A bracket is wanted that holds a machine lamp beside an upright steel post, 76.08 mm in diameter, at a height that the fitter sets on site. The lamp and its arm weigh 1.2 kg, reach about half a metre, and swing on a hub 28 mm across with a 14.1 mm socket, 27 mm deep and open downward; the hub must turn clear of the post, lift off upward, and receive its 24 V lead from below through the middle. It stands in coolant mist in a machine shop, and 200 are needed a year.

The lamp needs an upright pin beside the post, and the post needs a ring that slides and locks. I mill both from one block of S235, which avoids a weld and a pattern, and paint it against the mist. The bore, the screw's thread and the pin are masked and oiled instead, and so must the post be where the ring slides: the ring has only 0.02 mm of play on the post and the hub 0.1 mm on the pin, which a coat 0.05 mm thick would use up.

The ring is 30 mm high, bored 76.1 mm and 92 mm outside, so about 8 mm of wall is left. One M8 set screw in its side locks it at any height.

The outline narrows from the ring to a 16 mm radius round the pin, 62 mm from the post's axis. The lamp's hub would touch at 52 mm, so it turns with 10 mm to spare.

The pin is 14 mm across and 26 mm high, 1 mm less than the socket, so the hub rests on the flat face and not on the pin's end. A 7 mm hole through pin and base takes the lead. 1.2 kg at half a metre is 5.9 N m, which bends the hollow pin with 23 MPa.

CAD program (FreeCAD, mm):

```python
"""Lamp base."""

import math
import FreeCAD as App
import Part
from FreeCAD import Vector

UP = Vector(0, 0, 1)
RIGHT = Vector(1, 0, 0)
LEFT = Vector(-1, 0, 0)


def polar(radius, angle):
    return Vector(radius * math.cos(math.radians(angle)), radius * math.sin(math.radians(angle)), 0)


def belt_loop(r0, r1, centres):
    """The outline round two wheels, the second one along +x."""
    a = math.degrees(math.acos((r0 - r1) / centres))
    big = [polar(r0, b) for b in (a, 180, -a)]
    small = [polar(r1, b) + Vector(centres, 0, 0) for b in (-a, 0, a)]
    return Part.Face(Part.Wire([
        Part.Arc(*big).toShape(),
        Part.LineSegment(big[-1], small[0]).toShape(),
        Part.Arc(*small).toShape(),
        Part.LineSegment(small[-1], big[0]).toShape(),
    ]))


LAMP_SCREW = Vector(-46, 62, -15)

outline = belt_loop(46, 16, 62)
outline.Placement = App.Placement(Vector(0, 62, -30), App.Rotation(UP, -90))
base = outline.extrude(UP * 30)
base = base.cut(Part.makeCylinder(76.1 / 2, 30, Vector(0, 62, -30)))
base = base.cut(Part.makeCylinder(8 / 2, 11, LAMP_SCREW + LEFT, RIGHT))
base = base.fuse(Part.makeCylinder(14 / 2, 26)).removeSplitter()
base = base.cut(Part.makeCylinder(7 / 2, 56, Vector(0, 0, -30)))

result = base
Part.show(result)
```
